- A wheel in the reduction train of a micro servo. It takes torque from a small pinion and hands it to the pinion fixed in its own centre.
- Datum: the wheel's axis, z = 0 at its underside.
- Driving pinion: 9 teeth, module 0.3, 20°, profile shift +0.55, tips Ø3.54 mm; axis 6.0 mm away, teeth from z −0.25 to 1.7.
- Pinion in the centre: its stub is a spline of 7 teeth, module 0.4, shift +0.55, turned to Ø3.0 mm, from z 0 to 1.6. The joint must not slip.
- Neighbouring wheels end at z −0.25 and begin at z 1.85. Housing walls stand 5.1 mm from the axis.
- At stall: 0.072 N m, at 410 rpm when running free. Greased, 0 to 55 °C.
- Assembly lowers it sideways of the standing pinion, teeth into teeth.
- Every tenth of a gram counts. 200,000 a year.

Centres and pinion settle the count: 2 x 6.0 / 0.3 − 9 = 31 teeth. The pinion is shifted outward by 0.55, so the wheel is shifted inward by as much. Its tips come to 9.57 mm and clear the walls by 0.3 mm.

The teeth carry 0.072 / 0.00465 = 15 N over a face of 1.6 mm, the full length of the stub. In 6061-T6 the wheel weighs about 0.25 g; steel would be nearly three times that. The bare flanks may dent at stall, which I accept for the mass.

It is turned from bar, broached, then hobbed on an arbor in the broached hole, so teeth and hole share one axis. The hole is 0.01 mm tight over the spline's tips, which centre it, and 0.03 mm on the flanks, which carry the torque. All the backlash, 0.07 mm, comes off this wheel. The lower edge is chamfered to find its way into mesh.

The model, in build123d:

```python
"""Third wheel."""

import math
from build123d import *

FIT = 0.05
LEAD_IN = 0.2
STAGES = [(0.3, 7, 31), (0.3, 8, 32), (0.3, 9, 31), (0.4, 7, 23)]
SHIFT, PINION_ADDENDUM, WHEEL_ADDENDUM, PRESSURE_ANGLE, HOB_NOSE = 0.55, 0.85, [1.0, 1.0, 1.0, 1.05], 20, 0.25
BACKLASH = [0.08, 0.08, 0.07, 0.03]  # all of it is taken off the wheel; the fast meshes run free on the moulded centres, the last keeps the horn tight
WHEEL_FACE = [0.6, 0.8, 1.6, 3.0]
STUB_D, STUB_GRIP, FLANK_GRIP = [2.5, 2.8, 3.0], 0.01, 0.03  # each pinion's teeth, turned down, are its spline in the wheel: the tips centre it, the flanks hold it
BREAK = 0.1  # edge break on small turned pieces


def tip_d(stage, wheel):
    """Tip diameter of a stage's wheel or pinion."""
    module, pinion_teeth, wheel_teeth = STAGES[stage]
    return module * (wheel_teeth + 2 * (WHEEL_ADDENDUM[stage] - SHIFT) if wheel else pinion_teeth + 2 * (PINION_ADDENDUM + SHIFT))


def root_d(module, teeth, shift):
    return module * (teeth - 2.5 + 2 * shift)


def gap_angle(radius, module, teeth, shift, backlash):
    """Half the angle of the gap that a hob with rounded tips leaves at this radius."""
    pitch_r, root_r, nose = module * teeth / 2, root_d(module, teeth, shift) / 2, HOB_NOSE * module
    sin, cos = math.sin(math.radians(PRESSURE_ANGLE)), math.cos(math.radians(PRESSURE_ANGLE))
    land = math.pi * module / 4 + backlash / 2 - (1.25 * module * sin + nose * (1 - sin)) / cos
    angles = []
    for step in range(61):
        rise = (radius - root_r) * (step / 60) ** 2
        half_width = land + (math.sqrt(rise * (2 * nose - rise)) if rise < nose * (1 - sin) else (rise * sin + nose * (1 - sin)) / cos)
        along = math.sqrt(max(radius**2 - (root_r + rise) ** 2, 0))
        angles.append(half_width / pitch_r + abs(math.atan2(along, root_r + rise) - along / pitch_r))
    return math.degrees(max(angles))


def polar(radius, angle):
    return radius * math.cos(math.radians(angle)), radius * math.sin(math.radians(angle))


def tooth_gaps(module, teeth, shift, outside_d, backlash):
    """What the hob takes from a blank: the gaps between involute teeth, the first tooth centred on +x."""
    root_r, out_r = root_d(module, teeth, shift) / 2, outside_d / 2 + module / 20
    radii = [root_r + (out_r - root_r) * (step / 8) ** 2 for step in range(9)]
    flank = [(r, gap_angle(r, module, teeth, shift, backlash)) for r in radii]
    with BuildSketch() as gap:
        with BuildLine():
            for side in (-1, 1):
                Spline([polar(r, side * half) for r, half in flank])
            for r, half in (flank[0], flank[-1]):
                CenterArc((0, 0), r, -half, 2 * half)
        make_face()
    with BuildSketch() as gaps:
        with PolarLocations(0, teeth, start_angle=180 / teeth):
            add(gap.sketch)
    return gaps.sketch


def wheel_gaps(stage):
    module, _, teeth = STAGES[stage]
    return tooth_gaps(module, teeth, -SHIFT, tip_d(stage, True), BACKLASH[stage])


def half_section(profile):
    """The face that is revolved into a turned piece, from its outer profile (radius, z)."""
    with BuildSketch(Plane.XZ) as section:
        Polygon((0, profile[0][1]), *profile, (0, profile[-1][1]), align=None)
    return section.sketch


def socket(gear):
    """The splined hole in the first, second or third wheel: smaller than the stub over tips and flanks, and clear of its root."""
    module, teeth, _ = STAGES[gear + 1]
    with BuildSketch() as outline:
        Circle((STUB_D[gear] - STUB_GRIP) / 2)
        add(tooth_gaps(module, teeth, SHIFT, STUB_D[gear], FLANK_GRIP), mode=Mode.SUBTRACT)
        Circle(root_d(module, teeth, SHIFT) / 2 + FIT / 2)
    return outline.sketch


def wheel_blank(gear):
    """The underside is chamfered, as it slides into mesh."""
    radius = tip_d(gear, True) / 2
    return [(radius - LEAD_IN, 0), (radius, BREAK), (radius, WHEEL_FACE[gear])]


gear = 2

with BuildPart() as part:
    revolve(half_section(wheel_blank(gear)), axis=Axis.Z)
    extrude(wheel_gaps(gear), amount=WHEEL_FACE[gear], both=True, mode=Mode.SUBTRACT)
    extrude(socket(gear), amount=WHEEL_FACE[gear], mode=Mode.SUBTRACT)

result = part.part
```
